We need a fixed anchor for the drive-wheel spring on a warehouse robot. A flat steel adjusting arm lies against your part's outer face and pivots there on an M10 screw. Take that pivot as the datum, with x toward the wheel.

The steel floor plate's top is 122 mm below. The spring pushes on the arm 45 mm above the pivot, along x, on a line 37 mm outside your face. It pushes with 1 kN in normal running and 2 kN at worst. A second M10 screw, 80 mm from the pivot at the arm's lower end, locks it upright. There must also be a second locked position that draws the arm's top back 18 mm, so the wheel comes off the floor for service. A cross wall stands at x = -71.

Indoor use, 600 a year.

The part has to carry a sideways push 167 mm above the floor and offer two lock positions. A flat plate on edge does both. I laser-cut it from 12 mm S235, so it welds straight to the floor plate.

Drawing the arm's top back 18 mm at a radius of 45 takes 24°. The second lock hole therefore sits 24° round from the first, on the same 80 mm radius. All three holes are tapped M10 through the 12 mm, so no nuts are needed behind.

The plate widens from 36 mm at the top to a 110 mm foot. Bending there is 2,000 × 167 = 334 N m, or 14 MPa. Twist matters more: the spring line lies 43 mm from the plate's middle, which gives 86 N m. At the pivot, where the hole leaves 37 × 12 mm, that is about 60 MPa, still low for this steel. The foot ends at x = -50, clear of the cross wall.

CAD program (CadQuery, mm):

```python
"""Anchor plate, drawn lying flat: the pivot is the origin, x runs toward the wheel and y is up."""

import math
import cadquery as cq

GROUND_GAP = 30
FLOOR_T = 8
FLOOR_Z = GROUND_GAP + FLOOR_T
BRACKET_T = 12
ANCHOR_Z = 160
LOCK_R = 80
RELEASE_ANGLE = 24


def sin(angle):
    return math.sin(math.radians(angle))


def cos(angle):
    return math.cos(math.radians(angle))


plate = (
    cq.Workplane("XY")
    .polyline([(-50, FLOOR_Z - ANCHOR_Z), (60, FLOOR_Z - ANCHOR_Z), (18, 22), (-18, 22)])
    .close()
    .pushPoints([(0, 0), (0, -LOCK_R), (LOCK_R * sin(RELEASE_ANGLE), -LOCK_R * cos(RELEASE_ANGLE))])  # pivot, wheel loaded, wheel released
    .circle(10 / 2)
    .extrude(BRACKET_T)
    .edges("|Z")
    .edges(">Y")
    .fillet(16)
)

result = plate
```
